A camera head has to be bolted to a tube mast, and this plate is the link between them.

Take the mast's axis as datum. Above lies the head's cast foot, 170 mm square, with four M8 bolts at the corners of a 132 mm square. Below, on the axis, stands the steel socket that slips over the mast; it is a tube of 40 mm outside diameter.

The head weighs up to 38 kg. It can twist the plate with 40 N m about the axis and tip it with 50 N m in any direction. Crews carry the whole thing by hand, so don't leave metal where it does nothing. Rain reaches every face. We build 200 a year.

The socket is a steel tube, so S235 plate lets the two be welded. A 5 mm sheet, 180 mm square with rounded corners, extends 5 mm past the foot on each side and is laser-cut with four 9 mm bolt holes.

The load runs diagonally from bolts to socket. Four 50 mm holes on a 114 mm circle take out the metal between those paths and save 0.3 kg of 1.3.

Each diagonal arm narrows to 30.6 mm. It is stressed most slightly nearer the socket, 60 mm from its bolt, where it is 32.5 mm wide. Tipping across a diagonal puts 268 N on one bolt, and weight adds 93 N. That gives 361 × 60 / (32.5 × 5² / 6) = 160 MPa, below the 235 MPa yield even without help from the foot's stiffness. The plate is tumbled, and coated after welding.

CAD program (CadQuery, mm):

```python
"""Adapter plate."""

import cadquery as cq

SIDES = (-1, 1)
CLEAR = {3: 3.4, 4: 4.5, 5: 5.5, 6: 6.6, 8: 9, 12: 12.2, 16: 16.2, 20: 20.2}
ADAPTER_W, ADAPTER_T, ADAPTER_R = 180, 5, 14
ADAPTER_HOLE_D, ADAPTER_HOLE_PCD = 50, 114  # lighten the plate under the foot
FOOT_BOLTS = [(x * 66, y * 66) for x in SIDES for y in SIDES]


result = (
    cq.Workplane("XY")
    .box(ADAPTER_W, ADAPTER_W, ADAPTER_T, centered=(True, True, False))
    .edges("|Z")
    .fillet(ADAPTER_R)
    .faces(">Z")
    .workplane(origin=(0, 0, ADAPTER_T))
    .pushPoints(FOOT_BOLTS)
    .hole(CLEAR[8])
    .faces(">Z")
    .workplane(origin=(0, 0, ADAPTER_T))
    .polarArray(ADAPTER_HOLE_PCD / 2, 0, 360, 4)
    .hole(ADAPTER_HOLE_D)
)
```
